Eighteen lead-acid cells stand in a tray on a shunter's deck. This part closes one end of the tray and must hold the cells when the shunter hits a wagon. Distances run outward from the end of the cells' space, which leaves them 1 mm, and sideways from the middle of the tray, back wall included; heights run from the deck.

- Cells: a block 524 mm wide and 470 high, 639 kg, on a 6 mm floor. The tray is 535 mm wide inside.
- The tray's back wall, 6 mm thick, is welded to one upright edge of this part. A removable front wall ties the other through a separate rib.
- Two beams over the cells press them down. Their undersides are at 483 mm, and each is held here by an M8 bolt, 37 mm out and 87.5 to each side of the middle.
- Deck threads: M8, 65 mm out, at 80 and 240 to each side.
- Load: 3 g along the track.
- Acid mist is possible.
- 48 a year.

At 3 g the cells push with 639 x 29.4 = 18.8 kN, or 0.072 MPa over the end. A 6 mm sheet held only at top and bottom would see about 350 MPa and yield. Held on all four edges it sees 0.34 x 0.072 x 483² / 6² = 160 MPa, which S235 bears. So the part spans the full 541 mm, from the back wall to the outer rib.

It is a channel with its back to the cells. The top lip, 55 mm wide, stiffens the upper edge and takes the two beams' bolts. The foot runs out to 80 mm, to reach the four deck bolts with a spanner's room beside the lip. The foot's bending at the bolts still needs a test.

The sheet is laser-cut with 9 mm holes and bent twice on the brake. Paint protects it from the acid.

The part in CadQuery (millimetres):

```python
"""Tray end. A channel: its foot reaches out past the lip that stiffens its top and takes the hold-downs."""

import cadquery as cq

CLEAR = {3: 3.4, 4: 4.5, 5: 5.5, 6: 6.6, 8: 9, 10: 11, 12: 13.5, 16: 17.5, 20: 22, 24: 26}  # ISO 273 clearance holes
SILL_T = 6
CELL = (158, 174, 470)
CELL_GRID = (6, 3)
TRAY_T = SILL_T
TRAY_LIP = 55
TRAY_FOOT = 80
TRAY_BOLT_X, TRAY_BOLT_Y, LIP_BOLT = 65, (-240, -80, 80, 240), 37  # in the foot of each end, and how far out a bolt stands in a lip
PAD_SET = 7
TRAY_W = CELL_GRID[1] * (CELL[1] + 1) + 10
TRAY_H, TRAY_END_W, HOLD_DOWN_Y = TRAY_T + CELL[2] + PAD_SET, TRAY_W + TRAY_T, (CELL[1] + 1) / 2  # a hold-down lies over each joint between two rows
BEND_R = 2 * TRAY_T  # outside radius; the inside radius is one thickness

HOLD_DOWN_BOLTS = [(LIP_BOLT, -HOLD_DOWN_Y), (LIP_BOLT, HOLD_DOWN_Y)]

piece = (
    cq.Workplane("XZ")
    .moveTo(TRAY_LIP, TRAY_H)
    .lineTo(BEND_R, TRAY_H)
    .tangentArcPoint((0, TRAY_H - BEND_R), relative=False)
    .lineTo(0, BEND_R)
    .tangentArcPoint((BEND_R, 0), relative=False)
    .lineTo(TRAY_FOOT, 0)
    .lineTo(TRAY_FOOT, TRAY_T)
    .lineTo(BEND_R, TRAY_T)
    .tangentArcPoint((TRAY_T, BEND_R), relative=False)
    .lineTo(TRAY_T, TRAY_H - BEND_R)
    .tangentArcPoint((BEND_R, TRAY_H - TRAY_T), relative=False)
    .lineTo(TRAY_LIP, TRAY_H - TRAY_T)
    .close()
    .extrude(TRAY_END_W / 2, both=True)
)

foot_holes = (
    cq.Workplane("XY")
    .pushPoints([(TRAY_BOLT_X, y) for y in TRAY_BOLT_Y])
    .circle(CLEAR[8] / 2)
    .extrude(TRAY_T, both=True)
)
lip_holes = (
    cq.Workplane("XY", origin=(0, 0, TRAY_H))
    .pushPoints(HOLD_DOWN_BOLTS)
    .circle(CLEAR[8] / 2)
    .extrude(TRAY_T, both=True)
)

result = piece.cut(foot_holes).cut(lip_holes)
```
